The robot sets a pipette's volume by turning its knob in a rubber cone. The cone sits in a sleeve, and this hub hangs the sleeve from a servo.

Measure down from the servo's horn face, on its axis. The horn is 18 mm across, with four M2.5 threads, 4.5 mm deep, at (±4, ±4) mm. The sleeve's top edge lies 31.5 mm below; it is 30 mm outside, with a 22 mm bore that stays open for 25.5 mm. The two are bonded and must run true. The column's cover surrounds the hub with an opening 32.5 mm across. Once the sleeve is on, nobody needs to reach the screws.

The hub turns without end, both ways. The servo stalls at 4 N m and 2.3 A but is limited to 0.15 A, so the torque is 4 x 0.15 / 2.3 = 0.26 N m. Users may wipe it with 70% ethanol. The yearly need is 150.

Everything here is round and must run true, so the hub is turned from 6061 bar, drilled for the horn and anodised black.

Its body matches the sleeve's 30 mm and leaves 1.25 mm to the column's cover all round. Below it a spigot, 21.94 mm across and 10 mm long, enters the sleeve's 22 mm bore. The 0.06 mm of play holds a film of glue and still centres the sleeve; a 0.5 mm chamfer starts it. A groove 1.5 mm wide and deep marks the joint.

The horn's screws go in from below, through an 18 mm bore. Their heads reach 7.9 mm from the axis, so they and the key pass down it. The bore stops at a 5 mm floor, which lets an 8 mm screw reach 3 mm into the horn. The screws' 2.9 mm holes don't centre the hub, which can sit 0.2 mm off the axis and so run out by 0.4 mm: before the screws are tightened, and before the sleeve goes on, turn the horn with a dial gauge on the hub's body and tap it true. At 0.26 N m each of the four screws, 5.7 mm off the axis, carries only about 0.26 / 0.0057 / 4 = 11 N. The spigot's wall is still 2 mm thick.

CAD program (OpenSCAD, mm):

```openscad
// Twister hub, the same way up as in the robot. z = 0 is the sleeve's top edge; the servo's horn face is at z = 31.5.
// GROOVE_Z and HUB_TOP are the heights of these two above the bench.

$fn = 96;

eps = 0.01;

CLEAR_2_5 = 2.9;
SMALL_HORN_HOLES = [for (a = [1, -1], b = [1, -1]) [a * 4, b * 4]];
TWISTER_D = 30;
GROOVE_Z = 450.5;
GROOVE_W = 1.5;
HUB_TOP = 482;
SLEEVE_BORE = 22;
HUB_BORE = 18;
HUB_FLOOR = 5;
HUB_SPIGOT = 10;
HUB_SPIGOT_D = SLEEVE_BORE - 0.06;

r = TWISTER_D / 2;
spigot = HUB_SPIGOT_D / 2;
length = HUB_TOP - GROOVE_Z;

// A body of revolution from (x, z) corners.
module turned(profile) {
    rotate_extrude()
        polygon(profile);
}

module hub() {
    difference() {
        turned([
            [0, length],
            [r, length],
            [r, GROOVE_W],
            [r - GROOVE_W, GROOVE_W],
            [r - GROOVE_W, 0],
            [spigot, 0],
            [spigot, 0.5 - HUB_SPIGOT],
            [spigot - 0.5, -HUB_SPIGOT],
            [HUB_BORE / 2, -HUB_SPIGOT],
            [HUB_BORE / 2, length - HUB_FLOOR],
            [0, length - HUB_FLOOR]
        ]);

        for (p = SMALL_HORN_HOLES)
            translate([p[0], p[1], length - HUB_FLOOR - eps])
                cylinder(d = CLEAR_2_5, h = HUB_FLOOR + 2 * eps);
    }
}

hub();
```
